A child hangs small objects on a toy crane and takes them off again. Design what hangs on the end of the string.

- Cotton string, 0.6 mm thick, tied on by hand.
- The tying point comes down to 34 mm above the table, and the part must still hang free there.
- Payload 15 g, on loops or handles up to 10 mm thick.
- If it catches on something, the winch pulls with up to 3.3 N.
- Used by children from eight years up, so no sharp point.
- 3,000 a year, indoors.

The loads are tiny, so a flat profile is enough. I cut it from 2 mm acrylic sheet by laser, which needs no tool.

The throat is a 12 mm round, and the mouth is nearly as wide, so a 10 mm handle goes straight in. The lowest point lies 28.4 mm under the eye, which leaves 5.6 mm to the table at the bottom of the travel.

The back of the bow is the most stressed section, 5.5 mm wide. With 3.3 N about 8.8 mm off its centre, bending gives 29 N mm / 10 mm³ = 2.9 MPa, far below what acrylic stands. The bow is 4.4 mm deep under the load.

The eye is 2 mm, so the 0.6 mm string threads easily, in a head of 4 mm radius. The tip ends in a blunt round about 3 mm wide, so there is no point to hurt a finger.

CAD program (build123d, mm):

```python
"""Hook. The eye is the origin; the throat is 12 mm."""

import math
from build123d import *

SHEET = 2                       # thickness of the acrylic sheet
HOOK_EYE_D, HOOK_HEAD_R = 2, 4


def polar(r, degrees):
    return r * math.cos(math.radians(degrees)), r * math.sin(math.radians(degrees))


brow, nape = polar(HOOK_HEAD_R, 20), polar(HOOK_HEAD_R, 205)
neck, back, tip_out = (-3.2, -8.2), (-6, -13), (13.3, -20.6)
chin, throat, tip_in = (1.8, -11), (-0.4, -14.2), (10.2, -19.4)
with BuildPart() as hook:
    with BuildSketch():
        with BuildLine():
            ThreePointArc(brow, (0, HOOK_HEAD_R), nape)
            ThreePointArc(nape, (-2.8, -5), neck)
            Line(neck, back)
            ThreePointArc(back, (2.8, -28.4), tip_out)
            ThreePointArc(tip_out, (12.3, -18.5), tip_in)
            ThreePointArc(tip_in, (4.2, -24), throat)
            Line(throat, chin)
            ThreePointArc(chin, (4.4, -5), brow)
        make_face()
        Circle(HOOK_EYE_D / 2, mode=Mode.SUBTRACT)
    extrude(amount=SHEET)

result = hook.part
```
